Between a steering cylinder's sliding barrel and an outboard's tiller, this part carries the steering force while it swings.

- Two parallel vertical axes, 171 mm apart.
- Barrel end: two lined bushes, 28 mm outside, with 35 mm flanges, under a 38 mm pin head.
- Tiller end: two lined bushes, 23 mm outside, with 30 mm flanges, under a 32 mm head.
- Each bush has a 6 mm barrel and a 1.5 mm flange, pressed in from either face. Both journals are 15.85 mm long between shoulders; end play must be 0.15 mm.
- Load: 5.0 kN along the part, push or pull.
- It must also stop the barrel rolling: 142 Nm about the barrel's axis, with this part at up to 28° to it.
- Runs dry in salt spray.
- 2,000 a year.

The journals fix the thickness: 15.85 less two 1.5 mm flanges and 0.15 mm of play is 12.7 mm, or half-inch flat bar. That also holds the two 6 mm bush barrels with 0.7 mm between them.

The direct load is easy. Each eye has 5.5 mm of metal on either side, so 5.0 kN gives about 36 MPa. The rolling moment matters more. At 28° it twists the link with 142 × cos 28° = 125 Nm, about 90 MPa of shear in the solid metal beside the narrow eye, 34 × 12.7 mm. It also bends it there with 142 × sin 28° = 67 Nm, about 73 MPa. Across the eye itself only the two 5.5 mm walls are left. If the whole moment crossed them, the bending would give about 227 MPa, and the twist, as 4.4 kN up on one wall and down on the other, about 63 MPa of shear. With the 36 MPa of direct load that makes about 285 MPa combined. Cold-drawn 304, with 400 MPa yield, carries this and resists salt.

I laser cut the outline, with ends of 19.5 and 17 mm radius joined by straight sides. Both eyes are bored in one set-up so that their axes stay parallel; otherwise the flanges would bind within such small end play. Bevels at the eyes help the bushes in.

CAD program (build123d, mm):

```python
"""Link."""

import math
from build123d import *

EDGE_BREAK = 0.8
LINK_L = 171
LINK_T = 12.7
LINK_LOBES = [(0, 0, 19.5), (LINK_L, 0, 17)]
PIVOT_BUSH = (25, 28, 35)
TILLER_BUSH = (20, 23, 30)


def belt(lobes):
    """The face inside a belt round (x, y, radius) circles, listed anticlockwise."""
    corners = []
    for a, b in zip(lobes, lobes[1:] + lobes[:1]):
        out = math.atan2(b[1] - a[1], b[0] - a[0]) - math.acos((a[2] - b[2]) / math.dist(a[:2], b[:2]))
        corners += [(x + r * math.cos(out), y + r * math.sin(out)) for x, y, r in (a, b)]
    with BuildSketch() as face:
        with BuildLine():
            for k in range(0, len(corners), 2):
                side = Line(corners[k - 2], corners[k - 1])
                TangentArc(corners[k - 1], corners[k], tangent=side % 1)
        make_face()
    return face.sketch


with BuildPart() as link:
    extrude(belt(LINK_LOBES), amount=LINK_T)
    chamfer(link.edges().group_by(Axis.Z)[-1], EDGE_BREAK)
    for x, eye in ((0, PIVOT_BUSH[1]), (LINK_L, TILLER_BUSH[1])):
        with Locations((x, 0)):
            Hole(eye / 2)
        chamfer(link.edges(Select.LAST).filter_by(GeomType.CIRCLE), EDGE_BREAK)

result = link.part
```
